In a small peristaltic pump, rollers squeeze a tube against a sprung, sliding race. Design that race. Yearly need: ten.

Datum: rotor axis at the tube's mid-height; y points toward the springs, z toward the cover.
- Three 8 mm rollers, 120° apart, on an 8 mm radius. At least one must always shut the tube.
- Silicone tube, 3 mm bore and 5 mm outside, pinched to 1.5 mm.
- Guideway 35 mm wide, from y = 0 to y = 20 mm. Floor and cover lie at z = ±4.2 mm.
- Two 5 mm coil springs at x = ±13 mm, seated in the housing at y = 21.5 mm. They push 17 N together when 10.5 mm long.
- The race must be able to back off 3.5 mm.
- With the cover off, a thumb holds it back while the tube is changed. The cover's top is at z = 11 mm, with an opening over x ±4.3, y 12.7 to 20.3 mm.

The race's radius follows from the rollers: 8 + 4 + 1.5 = 13.5 mm. It wraps 130°, which is more than the 120° between rollers, so one roller always closes the tube.

The springs set the squeeze, so the accuracy of powder-printed PA12 is enough. It is printed with the race upright, to keep the curve round.

The body is 34.6 mm wide and 8 mm thick, which leaves 0.2 mm a side in the guideway. Behind the crown it is 3 mm thick, so its back lies at y = 16.5 mm and has the 3.5 mm of retreat. Spring pockets 5.5 mm deep bring the seats to y = 11 mm, where the springs are 10.5 mm long. They leave 1.6 mm of wall to the race. An 8 mm wide tab rises through the cover's opening, level with its top, for the thumb.

The model, in CadQuery:

```python
"""Pump shoe."""

from math import cos, radians, sin, tan
import cadquery as cq

LEAD_IN = 0.3
HOSE_D = 5
HOSE_R, HOSE_LEVEL = 11, 10  # radius of the hose's middle line, and its height above the housing's underside
RACE_R = HOSE_R + HOSE_D / 2
PUMP_FLOOR = 3.5
PUMP_H = 16.5
GUIDEWAY_W = 35
LEDGE_H = 2.3  # the guideway's floor lies this far above PUMP_FLOOR, and the cover reaches as far below PUMP_H; between them they guide the shoe and keep the flattened tube under the rollers
PUMP_COVER_T = 4.5
SHOE_WRAP = 130
SHOE_BACK = 3
SHOE_PLAY = 0.2
SHOE_DROP = 0.5
SHOE_TAB = 8
SHOE_H = PUMP_H - PUMP_FLOOR - 2 * (LEDGE_H + SHOE_PLAY)
COIL_X = 13
COIL_Y = 11
COIL_D = 5

# z = 0 is level with the hose's middle line
half, back, turn = GUIDEWAY_W / 2 - SHOE_PLAY, RACE_R + SHOE_BACK, radians(SHOE_WRAP / 2)
x, y = RACE_R * sin(turn), RACE_R * cos(turn)
horn = x + (y - SHOE_DROP) / tan(turn)
shoe = (
    cq.Workplane("XY")
    .moveTo(-x, y)
    .threePointArc((0, RACE_R), (x, y))
    .lineTo(horn, SHOE_DROP)
    .lineTo(half, SHOE_DROP)
    .lineTo(half, back)
    .lineTo(-half, back)
    .lineTo(-half, SHOE_DROP)
    .lineTo(-horn, SHOE_DROP)
    .close()
    .extrude(SHOE_H / 2, both=True)
    .faces("<Z")
    .edges()
    .chamfer(LEAD_IN)
)
tab = cq.Workplane("XY", origin=(0, back - SHOE_BACK, 0)).box(
    SHOE_TAB, SHOE_BACK, PUMP_H + PUMP_COVER_T - HOSE_LEVEL, centered=(True, False, False)
)
coils = (
    cq.Workplane("XZ", origin=(0, back, 0))
    .rarray(2 * COIL_X, 1, 2, 1)
    .circle(COIL_D / 2 + SHOE_PLAY)
    .extrude(back - COIL_Y)
)

result = shoe.union(tab).cut(coils)
```
